- Carries one motor of a quadcopter, and the landing leg under it, out from its centre box. 480 a year, at low cost.
- Material: the craft's tubes are roll-wrapped carbon in epoxy, of 50 GPa or more.
- Datum: the tube's inner end, distances along the tube in mm.
- Two clamps with 24 mm bores, each 6 wide, grip it at 6 and 35. A 2 mm pin enters each from above and another from below.
- A motor collar with a 24.1 mm socket covers it from 208 to 240, where the socket ends. One 2 mm pin enters from below at 211.75.
- The pins keep the motor upright.
- Load: 25 N upwards at 279, the motor's axis. In a landing on one leg, the craft's whole weight of about 48 N, and the jolt, push upwards at 275.
- Inside run two 2.6 mm power leads and a 1.4 mm signal lead. A plug of 10.2 x 5.2 must pass.
- Outdoors, in dry weather.

Cost matters at 480 a year, so the arm is stock roll-wrapped carbon tube, sawn to 240 mm. The clamps fix the outside at 24. I choose a 22 mm bore, which passes the plug easily.

The worst section is at the outer clamp's pin holes. There the 25 N has a lever of 244 mm, and the drilled tube keeps a modulus of about 348 mm³: 18 MPa. A landing on one leg puts 48 N on a lever of 240 mm: 33 MPa. The material bears some 300, which leaves a factor of nine for the jolt and for the stress at the holes' edges. Stiffness rules out cheaper tube: at 50 GPa the motor rises about 0.5 mm at full thrust, but on phenolic laminate, at 7 GPa, it would rise about 3.5 mm.

All pin holes are drilled in one jig, so the clamps and the collar share one upright. The holes at 6 are 2.1 and locate the tube. Those at 35 are 2.3, so a small error in the clamps' spacing does not stop the pins. The collar's hole is 2.1, through the lower wall only.

CAD program (CadQuery, mm):

```python
"""Arm tube."""

import cadquery as cq

TUBE_D, TUBE_BORE, TUBE_START, TUBE_L = 24, 22, 76, 240  # outside, bore, inner end, length; TUBE_START, CLAMP_R and COLLAR_START are measured from the craft's centre
CLAMP_R = (82, 111)
PIN_HOLE = 2.1
PIN_PLAY = 0.2
COLLAR_START = 284
RING_W = 7.5
ROOT_PIN_HOLES = [(r - TUBE_START, d) for r, d in zip(CLAMP_R, (PIN_HOLE, PIN_HOLE + PIN_PLAY))]
COLLAR_PIN_X = COLLAR_START + RING_W / 2 - TUBE_START

tube = cq.Workplane("YZ").circle(TUBE_D / 2).circle(TUBE_BORE / 2).extrude(TUBE_L)
for x, d in ROOT_PIN_HOLES:
    tube = tube.cut(cq.Workplane("XY").moveTo(x, 0).circle(d / 2).extrude(TUBE_D, both=True))
tube = tube.cut(cq.Workplane("XY").moveTo(COLLAR_PIN_X, 0).circle(PIN_HOLE / 2).extrude(-TUBE_D))

result = tube
```
